In a hand dryer's blower, this part closes the pressure chamber over an upright motor and joins it to the filter. Origin: motor axis at the joint with the lower housing; x sideways, y to the rear, z up.

- Lower housing: opening 98 × 86 mm, R8, plus side pockets to 132 × 20; screw bosses at x ±57, y ±24.
- Motor in a rubber sleeve: 82 mm across at the joint, narrowing 1° a side. Its top lip reaches z 42.4 free and must be squeezed 0.6 mm. Two tabs, 102 mm across, 16 wide, reach z 10.4.
- Filter tray: underside at z 62, flat but for a collar 39.6 mm across, which reaches down to z 59 inside the foam ring; screws at x ±32, y ±14.
- Foam ring between: 52 mm outside, 40 inside, 6 thick, to be squeezed by a third.
- Fan eye: 30 mm. With the tray off, no 12 mm finger may reach it.
- Load: about 265 N upward, from squeeze and air pressure.
- Motor leads leave at the joint, through a notch 5 mm wide in the lower housing's rim, on the +x side at y 0.
- 10,000 a year.

The housing is under steady load next to a warm motor, so it is moulded in flame-retardant nylon with 30% glass. Walls are 2 mm, with 1° of draft that also matches the sleeve.

A dome with an 82 mm bore takes the sleeve. Its shoulder at z 41.8 squeezes the lip by 0.6 mm, and two pockets of 104 × 16.5 mm take the tabs.

The 265 N must travel from the dome out to four screws. Two gussets, 2 mm thick and 10.5 mm apart, run to each screw, so the 3 mm flange doesn't carry it alone. They drop low beside the screw to leave room for the driver.

A neck rises to z 58, which leaves the foam 4 mm and clears the tray's collar by 1 mm. Four posts carry the tray at z 62. Six spokes cross the 36 mm inlet; the largest ball that passes between them is 10.9 mm, so fingers stay out.

A spigot 2.5 mm deep centres the joint with 0.3 mm play and has a gap for the leads.

The model, in CadQuery:

```python
"""Upper housing."""

import math

import cadquery as cq

WALL = 2
DRAFT = 1
FLANGE = 3
SPIGOT_PLAY = 0.3
RIM_Z = 192
TRAY_Z = 254
TUB_W = 102
TUB_D = 90
TUB_R = 10
POCKET_W = 136
POCKET_D = 24
CASE_SCREWS = [(x, y) for x in (-57, 57) for y in (-24, 24)]
GUSSET_PITCH, GUSSET_SIDE = 10.5, [(60, 0), (60, 4), (48, 7.5), (28, 40)]  # low beside the screw, for the driver
POSTS = [(x, y) for x in (-32, 32) for y in (-14, 14)]
SPIDER_Z = 114
PAD_T = 6
SQUEEZE = 0.6
PILOT = {3.5: 3, 4.2: 3.6}  # for thread-forming screws in glass-filled plastic
MOTOR_L = 110
FAN_D = 76
EAR_SPAN = 96
EAR_W = 10
MOTOR_Z = SPIDER_Z + WALL + PAD_T - SQUEEZE
SLEEVE_T = 3
SHOULDER = MOTOR_Z + MOTOR_L + SLEEVE_T - SQUEEZE - RIM_Z
NECK_D = 52
PORT_D = 36
GASKET_GAP = 4
LEAD_W = 5


def level(body, *heights):
    """The edges that lie flat at these heights."""
    return body.edges().filter(lambda e: any(abs(e.Center().z - z) < 1e-3 for z in heights))


def pegs(points, radius, z, depth, taper):
    """Round pegs going down from z, narrowing by the taper."""
    end = radius - depth * math.tan(math.radians(taper))
    peg = cq.Solid.makeCone(radius, end, depth, dir=cq.Vector(0, 0, -1))
    return cq.Workplane(origin=(0, 0, z)).pushPoints(points).eachpoint(lambda loc: peg.moved(loc))


def pilots(points, screw, z, depth):
    """Cored holes for thread-forming screws, from their mouths at z."""
    return pegs(points, PILOT[screw] / 2 + 0.05, z, depth, 0.6)


def rounded(width, depth, radius, height, taper=0):
    """Block with rounded corners, standing on the rim plane."""
    plan = cq.Sketch().rect(width, depth).vertices().fillet(radius)
    return cq.Workplane().placeSketch(plan).extrude(height, taper=taper)


def tub(grow, height):
    """The air duct round the motor, with its pockets, as a solid block."""
    duct = rounded(TUB_W + 2 * grow, TUB_D + 2 * grow, TUB_R + grow, height)
    return duct.union(rounded(POCKET_W + 2 * grow, POCKET_D + 2 * grow, 5 + grow, height))


bore, neck_top, post_top = FAN_D / 2 + SLEEVE_T, TRAY_Z - GASKET_GAP - RIM_Z, TRAY_Z - RIM_Z
ears = (CASE_SCREWS[0][1], CASE_SCREWS[1][1])


def dome(wall):
    """Dome, tab pockets and neck, grown by the wall."""
    body = cq.Workplane().circle(bore + wall).extrude(SHOULDER + wall, taper=DRAFT)
    # pockets for the sleeve's tabs
    tabs = rounded(EAR_SPAN + 8 + 2 * wall, EAR_W + 6.5 + 2 * wall, 1 + wall, 11 + wall, taper=DRAFT)
    neck = (
        cq.Workplane(origin=(0, 0, SHOULDER))
        .circle(NECK_D / 2 - WALL + wall)
        .extrude(neck_top - SHOULDER - WALL + wall, taper=DRAFT)
    )
    return body.union(tabs).union(neck)


# two gussets from the dome to each screw keep the rim shut
gusset_side = (
    cq.Workplane("XZ")
    .polyline(GUSSET_SIDE + [(-x, z) for x, z in reversed(GUSSET_SIDE)])
    .close()
    .extrude(TUB_D, both=True)
)
housing = (
    cq.Workplane()
    .pushPoints([(0, y + dy) for y in ears for dy in (-GUSSET_PITCH / 2, GUSSET_PITCH / 2)])
    .rect(POCKET_W, WALL)
    .extrude(SHOULDER, taper=DRAFT / 2)
    .intersect(gusset_side)
)

# flange, with a fillet round the foot of each gusset
flange = tub(1.5, FLANGE)
for y in ears:
    ear = rounded(2 * CASE_SCREWS[-1][0] + 10, GUSSET_PITCH + 3.5, 2, FLANGE)
    flange = flange.union(ear.translate((0, y, 0)))
housing = housing.union(flange)
housing = (
    level(housing, FLANGE)
    .filter(lambda e: abs(e.Center().x) < 60.5 and 17.5 < abs(e.Center().y) < 30.5)
    .fillet(WALL / 4)
)

# spigot
spigot = (
    tub(-WALL - SPIGOT_PLAY, -2.5)
    .cut(tub(-WALL - SPIGOT_PLAY - 1.3, -2.5))
    .cut(cq.Workplane().box(10, LEAD_W, 10).translate((POCKET_W / 2, 0, 0)))
)
housing = housing.union(spigot)

housing = housing.union(dome(WALL)).cut(dome(0))
housing = level(housing, SHOULDER, SHOULDER + WALL, neck_top - WALL).fillet(1)

# spoked inlet
inlet = cq.Sketch().circle(PORT_D / 2).circle(4, mode="s")
for angle in (0, 60, 120):
    inlet = inlet.rect(PORT_D, 1.6, angle=angle, mode="s")
housing = housing.cut(cq.Workplane(origin=(0, 0, neck_top - WALL)).placeSketch(inlet).extrude(WALL))

post_h = post_top - SHOULDER - WALL
housing = housing.union(pegs(POSTS, 3.5, post_top, post_h, -DRAFT))
housing = housing.cut(pilots(POSTS, 3.5, post_top, post_h))
housing = housing.cut(cq.Workplane().pushPoints(CASE_SCREWS).circle(3.8 / 2).extrude(FLANGE))

result = housing
```
